This is a quadcopter's roof. Origin at the craft's centre, nose toward −y, sizes in mm.

- Sits on M3 standoffs at (±15.7, −42.5) and (±10, 36.5).
- Traps two camera plates by tabs 2 x 4.8, long side along y, at (±11.2, −42.5). Ahead of y = −52.5 these plates rise level with the roof's top, so the roof must end behind that there.
- Between those plates a lens ring 14 across rises 1.7 above the roof's underside near y = −53, and the camera's 2.3 cable loops up to the roof's level from y = −45 to −52.
- An 80 g battery lies on top and presses with 4.6 N at full throttle. Cable ties pass 1.3 below the underside and must not be touched then.
- Two 3 mm video antennas rise from plugs near (±13.5, 18). Hold them at least 10 outside the propeller circles, radius 38.1 about (±58.4, 42.8).
- A receiver antenna mount takes 2 mm screws at (±6, 33.4), and its wires come down at (±1.9, 36.8).
- Light, for outdoor use. 1,500 a year.

The battery sets the thickness. I take 1.5 mm phenolic laminate, routed from sheet. At the narrowest place near midspan about 19 mm of solid width is left beside the windows. With 4.6 N spread over the 79 mm between standoffs, it bends about 0.8 mm, inside the 1.3 mm above the ties. A hard landing will press it onto them.

Seven windows take out weight. Four of them leave an X-shaped web in the middle.

The nose is notched between two horns. The camera cable loops up inside the notch, and the lens ring rises at its mouth. The tab slots are 2.1 × 5.6 mm with R0.6 corners, which centre the tabs.

Each video antenna lies in a slanting side notch about 3.3 mm wide. A slot on either side of the notch takes a cable tie that draws the stem into its end. At the tail, an open notch 6.6 mm wide lets the receiver's wires down between the two mount screws.

The part in CadQuery (millimetres):

```python
"""Top plate."""

import cadquery as cq

M2_HOLE, M3_HOLE = 2.2, 3.2  # ISO 273, fine
TOP_T = 1.5
CHEEK_T = 2
WINDOW_R = 1.1
FRONT_X, FRONT_Y = 15.7, -42.5
REAR_X, REAR_Y = 10, 36.5
STANDOFFS = [(s * x, y) for x, y in ((FRONT_X, FRONT_Y), (REAR_X, REAR_Y)) for s in (-1, 1)]
CAMERA_W = 20.4
CHEEK_X = (CAMERA_W + CHEEK_T) / 2
SLOT_W, SLOT_L, SLOT_R = CHEEK_T + 0.1, 5.6, 0.6  # the round corners locate a tab within 0.05 each way
NOSE_X = 19.1
TAIL_Y = 40.3
TOP_WAIST_X, HORN_Y = 16.7, -52.3
TOP = [(8.6, -43.3, 6.5), (9.2, HORN_Y, 1), (13.9, HORN_Y, 1.5), (NOSE_X, -44.8, 2), (NOSE_X, -38.1, 2), (TOP_WAIST_X, -33.5, 2),
       (TOP_WAIST_X, 3, 10), (19, 20.9, 0.8), (13.5, 16.1, 1.3), (11.4, 18.6, 1.3), (17.8, 24.3, 2), (18.6, 31, 2),
       (13, TAIL_Y, 1.5), (6.8, TAIL_Y, 1), (5.9, 37.2, 1.2), (3.4, 35.8, 1), (3.3, 30, 3)]
CROSS_Y, CROSS_SIZE, CROSS_WEB, CROSS_ANGLE = -7.9, 20.7, 4.2, 42.5
TOP_FRONT_WINDOW = [(1.6, -35.7, WINDOW_R), (6.8, -34.1, WINDOW_R), (10.9, -20.5, WINDOW_R), (2.8, -25.3, WINDOW_R)]
TOP_REAR_WINDOW = [(0, 6.1, WINDOW_R), (5.8, 10, WINDOW_R), (2.4, 20, WINDOW_R)]
TIE_SLOTS, TIE_SLOT_W, TIE_SLOT_L, TIE_SLOT_ANGLE = [(14.5, 14), (12.3, 23)], 2.2, 3.1, 42
MOUNT_X, MOUNT_Y = 6, 33.4
WIRE_HOLE_AT, WIRE_HOLE_D = (14.1, 31.7), 2.5


def outline(corners):
    """A sketch through corners (x, y, radius)."""
    points = [c[:2] for c in corners]
    sketch = cq.Sketch().polygon(points + points[:1])
    for x, y, r in corners:
        sketch = sketch.reset().vertices(cq.selectors.NearestToPointSelector((x, y, 0))).fillet(r)
    return sketch.reset()


def both_sides(half):
    return half + [(-x, y, r) for x, y, r in reversed(half) if x]


plan, front_window, rear_window = outline(both_sides(TOP)), outline(TOP_FRONT_WINDOW), outline(both_sides(TOP_REAR_WINDOW))

# four windows round an X web
cross = (
    cq.Workplane("XY", origin=(0, CROSS_Y, 0))
    .rect(CROSS_SIZE, CROSS_SIZE)
    .extrude(TOP_T)
)
for angle in (-CROSS_ANGLE, CROSS_ANGLE):
    web = cq.Workplane("XY").rect(2 * CROSS_SIZE, CROSS_WEB).extrude(TOP_T)
    cross = cross.cut(web.rotate((0, 0, 0), (0, 0, 1), angle).translate((0, CROSS_Y, 0)))
cross = cross.edges("|Z").fillet(WINDOW_R)

# what comes in pairs
cheek_slot = cq.Sketch().rect(SLOT_W, SLOT_L).vertices().fillet(SLOT_R).reset()
pairs = (
    cq.Workplane("XY")
    .placeSketch(front_window)
    .extrude(TOP_T)
    .pushPoints(TIE_SLOTS)
    .slot2D(TIE_SLOT_L, TIE_SLOT_W, TIE_SLOT_ANGLE)
    .extrude(TOP_T)
    .pushPoints([(CHEEK_X, FRONT_Y)])
    .placeSketch(cheek_slot)
    .extrude(TOP_T)
    .mirror("YZ", union=True)
)

plate = (
    cq.Workplane("XY")
    .placeSketch(plan)
    .extrude(TOP_T)
    .cut(cross)
    .cut(pairs)
    .cut(cq.Workplane("XY").placeSketch(rear_window).extrude(TOP_T))
    .faces(">Z")
    .workplane(origin=(0, 0, 0))
    .pushPoints(STANDOFFS)
    .hole(M3_HOLE)
    .pushPoints([(-MOUNT_X, MOUNT_Y), (MOUNT_X, MOUNT_Y)])
    .hole(M2_HOLE)
    .pushPoints([WIRE_HOLE_AT])
    .hole(WIRE_HOLE_D)
)

result = plate
```
